Your part is the control panel across a robot's nose. Floor z=0, body's middle x=0, drive axle y=0, nose −y, in mm.

It fills an opening in the shell: sides at x=±306, top z=122, foot on a rail at z=56. In the middle the shell hangs down to z=94 between x=±78, widening to ±118 at the top. The face follows R711 about (0,155). Between x=±159 a lip of the rail stands 3.5 behind the face, up to z=61.

Two chassis posts with forward-facing M4 threads end at (±289,−481,95). The panel carries an emergency stop at x=232, z=90 (22 mm device, collar 54 × 46, head 17 high) and four 16 mm push buttons at x=−218 and −258, z=76 and 105. The bumper's front lies 19 ahead of the face, and the stop's head should stay at least 5 behind it. Indoors, 10 to 40 °C; people hit the stop with a palm. 1,500 a year.

The bowed face with its wells is a moulding job, in ABS with a 3 mm wall that fits ahead of the rail's lip. It keeps 0.5 mm from the shell at the top and 1 mm at the sides.

On the plain face the stop's head would come within 2 mm of the bumper's front. So it sits in a well 6 mm deep and ends 8 mm behind the bumper. The well's floor is 56 × 48 mm, to take the collar, and its mouth widens to 76 × 56 mm so that a palm can press the head home.

The two screws lie at the bottom of round pits 11 mm wide, which reach back to the chassis posts. They are 578 mm apart, and over 30 °C ABS grows by about 1.6 mm on that length. Each screw therefore has a slot with 2.5 mm of travel. The device holes are 22.5 and 16.3 mm.

The model, in CadQuery:

```python
"""Front fascia."""

import math
import cadquery as cq

LENGTH = 1150
END_R = 730
END_CENTRE = END_R - LENGTH / 2
THIN_WALL = 3
GAP = 0.5  # between covers
COVER_SLOT = (4.8, 2.5)  # width and travel of the slots that let a long moulding shrink and grow on its M4 screws
SKIRT_TOP = 56
FASCIA_INSET, FASCIA_X, FASCIA_Z, FASCIA_TOP = 19, 306, SKIRT_TOP + 0.2, 122
DIP_Z, DIP_X = 94, (78, 118)
STOP_X, STOP_Z, WELL_MOUTH, WELL_FLOOR, WELL_DEPTH = 232, 90, (76, 56), (56, 48), 6
FRONT_WELLS = [(STOP_X, WELL_DEPTH)]
BUTTONS = [(x, z) for x in (-218, -258) for z in (76, 105)]
PORT_X, PORT_Z, PORT_D, PORT_DEPTH = 289, 95, 11, 14


def both(points):
    """The points and their mirror images on the right side."""
    return [(side * x, *rest) for x, *rest in points for side in (1, -1)]


def nose_y(x, inset):
    return END_CENTRE - math.sqrt((END_R - inset) ** 2 - x**2)


def nose_angle(x, inset):
    return math.degrees(math.asin(x / (END_R - inset)))


PORT_Y = nose_y(PORT_X, FASCIA_INSET) + PORT_DEPTH  # the face on which the fascia is screwed


def facing(y):
    """The plane at y that faces forward, with the robot's x and z."""
    return cq.Workplane("XZ", origin=(0, y, 0))


def on_nose(x, z, inset):
    """The plane that touches the nose's bow and faces out."""
    a = math.radians(nose_angle(x, inset))
    return cq.Workplane(
        cq.Plane(
            origin=(x, nose_y(x, inset), z),
            xDir=(math.cos(a), math.sin(a), 0),
            normal=(math.sin(a), -math.cos(a), 0),
        )
    )


def bow(points, half_angle=36):
    """A section of insets and heights, turned about the centre of the nose's bow."""
    return (
        cq.Workplane("YZ")
        .polyline([(inset - LENGTH / 2, z) for inset, z in points])
        .close()
        .revolve(2 * half_angle, (END_CENTRE, 0, 0), (END_CENTRE, 1, 0))
        .rotate((0, END_CENTRE, 0), (0, END_CENTRE, 1), -half_angle)
    )


def fascia_face(grow, low):
    half = [
        (FASCIA_X + 2 * grow, low),
        (FASCIA_X + 2 * grow, FASCIA_TOP + grow),
        (DIP_X[1] - grow / 3, FASCIA_TOP + grow),
        (DIP_X[0] - grow / 3, DIP_Z + grow),
    ]
    return half + [(-x, z) for x, z in reversed(half)]


def well_floor(x, depth):
    return on_nose(x, STOP_Z, FASCIA_INSET).workplane(offset=-depth)


def fascia_well(x, depth, grow):
    """The recess of the stop button, or what lies so far behind it."""
    over = 0.25
    walls = [2 * grow * math.hypot(1, (m - f) / 2 / depth) for m, f in zip(WELL_MOUTH, WELL_FLOOR)]
    wide = [m + over * (m - f) + wall for m, f, wall in zip(WELL_MOUTH, WELL_FLOOR, walls)]
    narrow = [f - (m - f) * grow / depth + wall for m, f, wall in zip(WELL_MOUTH, WELL_FLOOR, walls)]
    well = (
        cq.Workplane("XY")
        .workplane(offset=-(depth + grow))
        .slot2D(*narrow)
        .workplane(offset=depth + grow + over * depth)
        .slot2D(*wide)
        .loft(ruled=True)
        .faces("<Z")
        .edges()
        .fillet(THIN_WALL / 2 + grow)
    )
    return well.val().moved(on_nose(x, STOP_Z, FASCIA_INSET).plane.location)


def fascia_solid(wells, under):
    """All that lies behind the fascia's face, from so far under it."""
    solid = bow([(FASCIA_INSET + under, 30), (120, 30), (120, 150), (FASCIA_INSET + under, 150)], 30)
    for x, depth in wells:
        solid = solid.cut(fascia_well(x, depth, under))
    cone = cq.Solid.makeCone(PORT_D / 2 - 0.4 + under * 0.8, PORT_D / 2 + 0.4 + under * 0.8, 22)
    ports = (
        facing(PORT_Y - THIN_WALL + under)
        .pushPoints(both([(PORT_X, PORT_Z)]))
        .eachpoint(lambda loc: cone.moved(loc), True)
    )
    return solid.cut(ports)


def fascia_moulding(wells):
    room = fascia_solid(wells, THIN_WALL)
    back = max(room.faces("%CYLINDER").vals(), key=lambda face: face.Area())
    mouths = [edge for mouth in back.innerWires() for edge in mouth.Edges()]
    room = room.newObject(mouths).fillet(THIN_WALL / 2)

    slots = (
        facing(PORT_Y - THIN_WALL)
        .pushPoints(both([(PORT_X, PORT_Z)]))
        .slot2D(COVER_SLOT[1] + COVER_SLOT[0], COVER_SLOT[0])
        .extrude(-THIN_WALL)
    )
    return (
        fascia_solid(wells, 0)
        .intersect(bow([(0, 40), (60, 40), (60, 140), (0, 140)], 29))
        .cut(room)
        .intersect(facing(-LENGTH / 2).polyline(fascia_face(-GAP, FASCIA_Z)).close().extrude(-140))
        .cut(slots)
    )


STOP_HOLE = (22.5, well_floor(STOP_X, WELL_DEPTH - 1))  # the standard holes for 22 and 16 mm panel devices: diameter, and the plane 1 mm before it
FRONT_PANEL = [STOP_HOLE, *((16.27, on_nose(x, z, FASCIA_INSET).workplane(offset=1)) for x, z in BUTTONS)]

fascia = fascia_moulding(FRONT_WELLS)
for d, plane in FRONT_PANEL:
    fascia = fascia.cut(plane.circle(d / 2).extrude(-(THIN_WALL + 2)))

result = fascia
```
